- Job: hold a clamp cylinder and guide the two rods of its saddle, at the head of a gripper's mast.
- Datum: the cylinder's axis, with z from its bottom; x points away from the seat.
- Cylinder: 65 mm square, top face at z = 256, with four M8 threads 16 mm deep on a 46.5 mm square and a 40 mm collar.
- Rods: 16 mm, at y = ±44, in plain bushes 18 mm in outside diameter and 20 mm long.
- Mast walls lie against y = ±55, with M6 screws at x = −27 and 16, z = 247 and 284. A front plate lies on x = 35, with M5 screws at y = ±41 and the same heights.
- A yoke comes down to z = 317; a saddle passes behind x = −56.
- Loads: 0.83 kN of cylinder pull; 1.1 kN toward the seat on the saddle, at z = 385. The cylinder's rod must not take the side load.
- 30 a year.

The side load needs bushes far apart, yet the cylinder is in the way. So the block straddles it: a 36 mm bridge on top and a 56 mm leg down each side, with a 66 mm slot between. The bushes sit at both ends of a 92 mm hole, 72 mm apart between centres. A block of 36 mm alone couldn't even hold two 20 mm bushes.

The upper pair then takes 1.1 × 175 / 72 = 2.7 kN. Over 16 × 20 mm each, that is 4.2 MPa, low for a plain bush.

It is milled from 6061-T6 flat bar. Both bushes share one reamed hole, so they line up by themselves. A 40.2 mm bore centres the cylinder on its collar. Its screws are sunk 9 mm, so an M8 × 40 reaches 13 mm into the cylinder's threads.

The price of the narrow mast is thin metal: each 22 mm leg has only 2 mm beside its 18 mm hole. The bushes must be pressed in lightly.

The model, in build123d:

```python
"""Head block. Straddles the cylinder. Both bushes of a guide rod sit in one reamed hole."""

import math
from build123d import *

RIB_Y = 55
MAST_BACK = -45
MAST_FRONT = 35
MAST_SCREW_X = (-27, 16)
CLAMP_BODY = 256
CLAMP_W = 65
CLAMP_PITCH = 46.5
CLAMP_COLLAR = 40.2
HEAD_BLOCK_T, HEAD_BLOCK_LEG, HEAD_BLOCK_ROWS, HEAD_BLOCK_SINK = 36, 56, (247, 284), (15, 9)  # legs and counterbores
GUIDE_ROD_Y = 44
GUIDE_BUSH = (16, 18, 20)
FACE_SCREW_Y = 41
G18, G14, G12 = 9.73, 13.16, 20.96  # ISO 228 ports
PITCH = {4: 0.7, 5: 0.8, 6: 1, 8: 1.25, 10: 1.5, 12: 1.75, 16: 2, 20: 2.5, G18: 0.907, G14: 1.337, G12: 1.814}
CORE = {4: 3.3, 5: 4.2, 6: 5, 8: 6.8, 10: 8.5, 12: 10.2, 16: 14, 20: 17.5, G18: 8.8, G14: 11.8, G12: 19.1}
CLEAR = {4: 4.5, 5: 5.5, 6: 6.6, 8: 9, 10: 11, 12: 13.5, 16: 17.5, 20: 22}
DRILL_POINT = 118
X, Y, Z = Vector(1, 0, 0), Vector(0, 1, 0), Vector(0, 0, 1)
DOWN = (Align.CENTER, Align.CENTER, Align.MAX)


def outline(points):
    """A sketch through corners (u, v), or (u, v, radius) where one is rounded."""
    ends, edges = [], []
    for before, corner, after in zip([points[-1], *points], points, [*points[1:], points[0]]):
        p = Vector(*corner[:2])
        a, b = (Vector(*before[:2]) - p).normalized(), (Vector(*after[:2]) - p).normalized()
        radius, half = (corner[2] if len(corner) > 2 else 0), math.radians(a.get_angle(b)) / 2
        ends.append((p + a * radius / math.tan(half), p + b * radius / math.tan(half)))
        if radius:
            edges.append(Edge.make_three_point_arc(ends[-1][0], p + (a + b).normalized() * (radius / math.sin(half) - radius), ends[-1][1]))
    edges += [Edge.make_line(a[1], b[0]) for a, b in zip(ends, [*ends[1:], ends[0]]) if (a[1] - b[0]).length > 1e-6]
    return Face(Wire.combine(edges)[0])


def frame(u0, u1, v0, v1, radius=0):
    return outline([(u0, v0, radius), (u1, v0, radius), (u1, v1, radius), (u0, v1, radius)])


def along_z(sketch, z0, z1, mode=Mode.ADD):
    """Extrudes a sketch in (x, y) from z0 to z1."""
    extrude(Plane.XY.offset(z0) * sketch, z1 - z0, dir=Z, mode=mode)


def aim(point, way):
    """A place at a point, with -z along way."""
    return Plane(point, z_dir=-Vector(way)).location


def stub(points, way, d, length, mode=Mode.ADD):
    with Locations(*[aim(p, way) for p in points]):
        Cylinder(d / 2, length, align=DOWN, mode=mode)


def drill(points, way, d, depth, blind=False):
    stub(points, way, d, depth, Mode.SUBTRACT)
    if blind:
        with Locations(*[aim(Vector(p) + way * depth, way) for p in points]):
            Cone(0, d / 2, d / 2 / math.tan(math.radians(DRILL_POINT / 2)), align=DOWN, mode=Mode.SUBTRACT)


def tap(points, way, d, depth, blind=False, core=None):
    """A thread at its major diameter; a blind one is drilled three pitches deeper."""
    drill(points, way, d, depth)
    if blind:
        drill(points, way, core or CORE[d], depth + math.ceil(3 * PITCH[d]), blind=True)


def square_of(pitch):
    return [(u, v) for u in (-pitch / 2, pitch / 2) for v in (-pitch / 2, pitch / 2)]


def at_x(x, points):
    return [(x, u, v) for u, v in points]


def at_y(y, points):
    return [(u, y, v) for u, v in points]


def at_z(z, points):
    return [(u, v, z) for u, v in points]


HEAD_BLOCK_FOOT, HEAD_BLOCK_TOP, HEAD_BLOCK_SLOT = CLAMP_BODY - HEAD_BLOCK_LEG, CLAMP_BODY + HEAD_BLOCK_T, CLAMP_W + 1
MAST_SCREWS = [(x, z) for x in MAST_SCREW_X for z in HEAD_BLOCK_ROWS]
FACE_SCREWS = [(s * FACE_SCREW_Y, z) for z in HEAD_BLOCK_ROWS for s in (-1, 1)]
GUIDE_RODS = [(0, -GUIDE_ROD_Y), (0, GUIDE_ROD_Y)]

slot, high = HEAD_BLOCK_SLOT / 2, HEAD_BLOCK_TOP - HEAD_BLOCK_FOOT
with BuildPart() as block:
    along_z(frame(MAST_BACK, MAST_FRONT, -RIB_Y, RIB_Y), HEAD_BLOCK_FOOT, HEAD_BLOCK_TOP)
    along_z(frame(MAST_BACK, MAST_FRONT, -slot, slot), HEAD_BLOCK_FOOT, CLAMP_BODY, Mode.SUBTRACT)
    drill([(0, 0, HEAD_BLOCK_TOP)], -Z, CLAMP_COLLAR, HEAD_BLOCK_T)
    drill(at_z(HEAD_BLOCK_TOP, square_of(CLAMP_PITCH)), -Z, CLEAR[8], HEAD_BLOCK_T)
    drill(at_z(HEAD_BLOCK_TOP, square_of(CLAMP_PITCH)), -Z, *HEAD_BLOCK_SINK)
    drill(at_z(HEAD_BLOCK_TOP, GUIDE_RODS), -Z, GUIDE_BUSH[1], high)
    for s in (-1, 1):
        tap(at_y(s * RIB_Y, MAST_SCREWS), -s * Y, 6, 12, blind=True)
    tap(at_x(MAST_FRONT, FACE_SCREWS), -X, 5, 9, blind=True)

result = block.part
```
